- A sham exhaust pipe on the flank of a flying wooden barrel; it only has to look the part and weigh very little.
- Datum: the corner where the pipe's entry and its long run meet. The entry turns 45 degrees from the run, into the barrel.
- The entry's axis passes through the barrel's skin from about 7.5 to 10.5 mm from the corner, in a 7.3 mm hole. Behind it a socket bored 7.2 reaches to 18 mm.
- On the run, a band bored 7.1 ties it to a second pipe from 72 to 84 mm behind the corner.
- Outdoors, handled when the machine is carried.
- One a year.

Holes and band call for 7 mm. A solid rod of that size would weigh 12 g. Tube with a 0.5 mm wall weighs about 3 g and shows an open end, as an exhaust should. I take 6061 in the soft T4 state so that it bends without cracking, and polish it to pass for chrome.

The bend has to finish where the pipe enters the wood. At 18 mm radius a 45 degree bend uses 18 × tan 22.5° = 7.5 mm from the corner, which is just where the axis meets the skin, and the rest of the entry is straight for the socket. The radius is over two and a half diameters, which is tight for so thin a wall: the outside of the bend stretches by 3.5 / 18 = 19%, and an empty tube may flatten or kink. So I pack it with fine sand, plug the ends and bend it slowly round a grooved former. The entry is 18 mm long, the socket's full depth. The run is 100 mm, so it stands 16 mm out of the band.

The model, in CadQuery:

```python
"""Upper exhaust."""

import math
import cadquery as cq

PIPE_D = 7
PIPE_WALL = 0.5
PIPE_BEND = (45, 18)
PIPE_STUB = 18
PIPES = {"Upper exhaust": ((0, 50.5, 3), 100), "Lower exhaust": ((-14, 53.5, -4), 80)}


def polar(r, angle):
    return (r * math.cos(math.radians(angle)), r * math.sin(math.radians(angle)))


name = "Upper exhaust"
d = PIPE_D
angle, radius = PIPE_BEND
wall = PIPE_WALL

start = polar(PIPE_STUB, 180 + angle)
reach = radius * math.tan(math.radians(angle / 2))

# Straight lines through the points, with an arc at the corner
path = (
    cq.Workplane("XY")
    .moveTo(*start)
    .lineTo(*polar(reach, 180 + angle))
    .tangentArcPoint((reach, 0), relative=False)
    .lineTo(PIPES[name][1], 0)
)

# Tube bent through the points
section = cq.Plane(
    origin=(*start, 0),
    xDir=(*polar(1, angle - 90), 0),
    normal=(*polar(1, angle), 0),
)
result = cq.Workplane(section).circle(d / 2).circle(d / 2 - wall).sweep(path)
```
